Two horizontal plates of a drone's frame lie 46 mm apart. This part stands between them along each side and makes them act as a box. A landing leg is bolted up against it near each end.

Positions run along the part from its middle:
- M4 screws enter from above and below at ±36, ±78.5 and ±111.5 mm, and reach up to 10 mm in.
- A bracket's foot, 12 mm wide and 8 mm thick, crosses the part at −92 mm, directly under the upper plate.
- In a hard landing each leg pushes up with 1.4 kN, shared by its screws at 78.5 and 111.5 mm.
- It must be light, and stand spray.
- 120 a year.

Twelve M4 threads in the edges decide the thickness: 8 mm leaves 2 mm of metal on either side of a screw. A solid bar that thick would be mostly dead weight, so I mill pockets from both faces and keep a 1.5 mm skin, 3 mm flanges and a post at least 9 mm wide at every screw. Sheet would be lighter to start with, but has no edge to tap.

The posts carry the legs. Each takes 700 N on about 59 mm² round its hole, or 12 MPa. Threads are 12 mm deep, past the longest screw.

The bracket's foot gets a notch 16 mm wide and 9.5 mm deep, and the pocket below it stops lower so that a flange remains. I cut the same notch at +92 mm, so that the web can go in with either end forward. The pocket corners are 5.5 mm in radius, for a stout cutter. 6061-T6 is strong enough at these stresses, and is anodised against the wet.

The model, in CadQuery:

```python
"""Side web, drawn lying on its face: x runs along it from its middle, y is up in the drone, and z goes through its thickness."""

import cadquery as cq

BLOCK_H = 46
LEG_Y = 95
SOCKET_SCREW_Y = 16.5
WEB_T = 8
WEB_SKIN = 1.5
WEB_FLANGE = 3
WEB_POST = 9
WEB_SCREWS = [-LEG_Y - SOCKET_SCREW_Y, -LEG_Y + SOCKET_SCREW_Y, -36, 36, LEG_Y - SOCKET_SCREW_Y, LEG_Y + SOCKET_SCREW_Y]
WEB_END, WEB_NOTCH, WEB_THREAD, WEB_DRILL = 6.5, (16, 9.5), 12, 15
ARM_CLIP_Y = (97, -92)


def tapped(body, thread, pitch, xs, side, depth, drilled):
    """Blind tapped holes in the top (side 1) or bottom (side -1) edge: the thread at its major diameter, and the tap drill's hole beyond."""
    points = cq.Workplane("XZ", origin=(0, side * BLOCK_H / 2, 0)).pushPoints([(x, 0) for x in xs])
    threads = points.circle(thread / 2).extrude(side * depth, combine=False)
    drills = points.circle((thread - pitch) / 2).extrude(side * drilled, combine=False)
    return body.cut(threads).cut(drills)


def web_blank(screws):
    """An I-beam along x. Screwed between two plates, it closes the frame to a box."""
    web = cq.Workplane("XY").box(screws[-1] - screws[0] + 2 * WEB_END, BLOCK_H, WEB_T)
    # The pockets between a web's screws; those under a notch are lower.
    edge = BLOCK_H / 2 - WEB_FLANGE
    for a, b in zip(screws, screws[1:]):
        top = edge - WEB_NOTCH[1] * (abs(a + b) / 2 == LEG_Y)
        bay = (
            cq.Workplane("XY", origin=((a + b) / 2, (top - edge) / 2, WEB_SKIN / 2))
            .rect(b - a - WEB_POST, top + edge)
            .extrude((WEB_T - WEB_SKIN) / 2)
            .edges("|Z")
            .fillet(5.5)
        )
        web = web.cut(bay).cut(bay.mirror("XY"))
    return web


web = web_blank(WEB_SCREWS)

# for the bracket's foot, whichever end is forward
for side in (1, -1):
    notch = (
        cq.Workplane("XY", origin=(side * ARM_CLIP_Y[1], BLOCK_H / 2, 0))
        .box(WEB_NOTCH[0], 2 * WEB_NOTCH[1], WEB_T)
        .edges("|Z")
        .fillet(3.2)
    )
    web = web.cut(notch)

for side in (1, -1):
    web = tapped(web, 4, 0.7, WEB_SCREWS, side, WEB_THREAD, WEB_DRILL)

result = web
```
